Behind a servo motor's rear bracket a coded glass disc turns in front of a sensor board. Design the part that carries the board and keeps dust from the disc. Heights are from the bracket's rear face, angles about the shaft.

- Bracket: 12.6 mm centre bore, 2 mm deep down to the bearing; M2 threads at radius 13.7 mm, 0 and 180 degrees; a hole 1.4 mm wide and 1.4 mm deep at radius 14.4 mm, 270 degrees. It runs at about 80 °C.
- Board: 32.4 mm across with a 7 mm centre bore, underside at 6.3 mm, and under it the sensor, 0.9 mm thick; 2.4 mm holes over the M2 threads; 1.4 mm holes at radius 14.4 mm, 45 and 215 degrees.
- Turning parts: 8 mm hub; 13 mm flange from 1.7 mm up; 22 mm disc from 2.9 to 3.6 mm.
- The disc's distance from the board must hold when warm.
- The cover is sealed against the outside, and leaves 33.9 mm diameter.
- 100,000 a year.

A cup settles the distance and, with the board as its lid, most of the dust: 32.2 mm across at the foot, 6.3 mm high, with a 0.9 mm floor and a wall of about 1.2 mm. PPS with 40% glass holds its height at 80 °C and passes little heat to the board. It moulds in one shot, with 1 degree of draft on the wall.

A 12.45 mm pilot centres the cup in the bracket, and a 1.2 mm peg at 270 degrees fixes its angle. On top, two more pegs on 2.2 mm posts place the board. Two 4.2 mm bosses take the screws, which pass through board and cup into the bracket, so the boss under each head carries the clamping force. The bosses stand about 0.5 mm clear of the disc's edge.

The floor's 10.2 mm hole passes the 8 mm hub but not its 13 mm flange, so the cup goes on before the hub.

The board's 7 mm bore stays open to the room under the cover. The cover's seals keep outside dust from there, but dirt shut in with the board can still reach the disc, so board and cover must be blown clean before they go on.

CAD program (build123d, mm):

```python
"""Encoder base. A cup that keeps dust from the disc, and holds the board off the warm bracket."""

from math import cos, radians, sin
from build123d import *

REGISTER_D = 12.6
BASE_D, BASE_WALL, BASE_FLOOR, BASE_H, BASE_HOLE = 32.2, 1.2, 0.9, 6.3, 10.2  # the disc runs 1.8 from the sensor
BASE_PILOT_D, BASE_PILOT_L, BASE_BOSS_D = REGISTER_D - 0.15, 1.3, 4.2
ENCODER_SCREW_R = 13.7
M2_CLEAR = 2.4
ENCODER_SCREW_ANGLES = (0, 180)
PEG_D = 1.2
PEG_L = 0.9
PEG_R = 14.4
BOARD_PEG_ANGLES = (45, 215)
BASE_PEG_ANGLE = 270
PEG_POST_D = 2.2
ON_FLOOR = (Align.CENTER, Align.CENTER, Align.MIN)
HANGING = (Align.CENTER, Align.CENTER, Align.MAX)


def polar(r, angle):
    return r * cos(radians(angle)), r * sin(radians(angle))


ENCODER_SCREWS = [polar(ENCODER_SCREW_R, a) for a in ENCODER_SCREW_ANGLES]
BOARD_PEGS = [polar(PEG_R, a) for a in BOARD_PEG_ANGLES]
BASE_PEG = polar(PEG_R, BASE_PEG_ANGLE)

inner = BASE_D / 2 - BASE_WALL
with BuildPart() as base:
    with BuildSketch():
        Circle(BASE_D / 2)
    extrude(amount=BASE_H, taper=1)
    with BuildSketch(Plane.XY.offset(BASE_FLOOR)):
        Circle(inner - 0.1)
    extrude(amount=BASE_H, taper=-1, mode=Mode.SUBTRACT)
    for places, d in ((ENCODER_SCREWS, BASE_BOSS_D), (BOARD_PEGS, PEG_POST_D)):
        with Locations(*places):
            Cone(d / 2 + 0.1, d / 2, BASE_H, align=ON_FLOOR)
    with Locations(*[(*p, BASE_H) for p in BOARD_PEGS]):
        Cylinder(PEG_D / 2, PEG_L, align=ON_FLOOR)
    # Pilot and peg that place it on the bracket
    Cylinder(BASE_PILOT_D / 2, BASE_PILOT_L, align=HANGING)
    with Locations(BASE_PEG):
        Cylinder(PEG_D / 2, PEG_L, align=HANGING)
    Hole(BASE_HOLE / 2)
    with Locations(*ENCODER_SCREWS):
        Hole(M2_CLEAR / 2)

result = base.part
```
